Please design the soft foot for the legs of a small quadcopter. It should grip a smooth floor, soften landings and be replaceable by hand. Each craft has four, so 8,000 a year.

The aluminium leg ends in a spigot. From its tip upward: a head 3.6 mm across and 1.5 mm long with a 0.3 mm chamfer, which leaves the tip a flat 3 mm across, a neck 3 mm across and 1.5 mm long, then a flat shoulder 5 mm across. The tip is to stand 2 mm above the floor. A hard landing puts 65 N on one foot. Use is dry, indoors and on grass.

It has to stretch over the head and close behind it, so it must be elastic, and the same softness gives grip. TPE, injection moulded, does both, and at this number the tiny tool pays.

The sole is 2 mm, as asked. The pocket above it has a 3.35 mm bore, 0.25 mm under the head, so it holds without rattling. A lip of 3 mm bore, 1.2 mm high, closes round the neck. The same lip must let go of the mould's core: it stretches from 3 to 3.35 mm, about 12 %, which TPE does easily.

The foot is 4.85 mm high and ends 0.15 mm below the leg's shoulder. The sole carries ordinary landings. Under 65 N, some 9 MPa on the spigot's tip, it squashes until the rim meets the shoulder and shares the load. Outside it is 6 mm across with 1° of draft, and the lower edge is rounded to 1 mm so that it slides over grass.

The part in build123d (millimetres):

```python
"""Foot."""

import math
from build123d import *

UP = (Align.CENTER, Align.CENTER, Align.MIN)
SOLE = 2
SPIGOT_D, SPIGOT_L, NECK_D, NECK_L = 3.6, 3, 3, 1.5
FOOT_D, FOOT_R = 6, 1
FOOT_GRIP, FOOT_PLAY = 0.25, 0.15
DRAFT = 1

height = SOLE + SPIGOT_L - FOOT_PLAY
with BuildPart() as foot:
    Cone(FOOT_D / 2 - height * math.tan(math.radians(DRAFT)), FOOT_D / 2, height, align=UP)
    fillet(foot.faces().sort_by(Axis.Z)[0].edges(), FOOT_R)
    with Locations((0, 0, SOLE)):
        Cylinder((SPIGOT_D - FOOT_GRIP) / 2, SPIGOT_L - NECK_L + FOOT_PLAY, align=UP, mode=Mode.SUBTRACT)
        Cylinder(NECK_D / 2, height, align=UP, mode=Mode.SUBTRACT)  # the lip that catches behind the spigot's head

result = foot.part
```
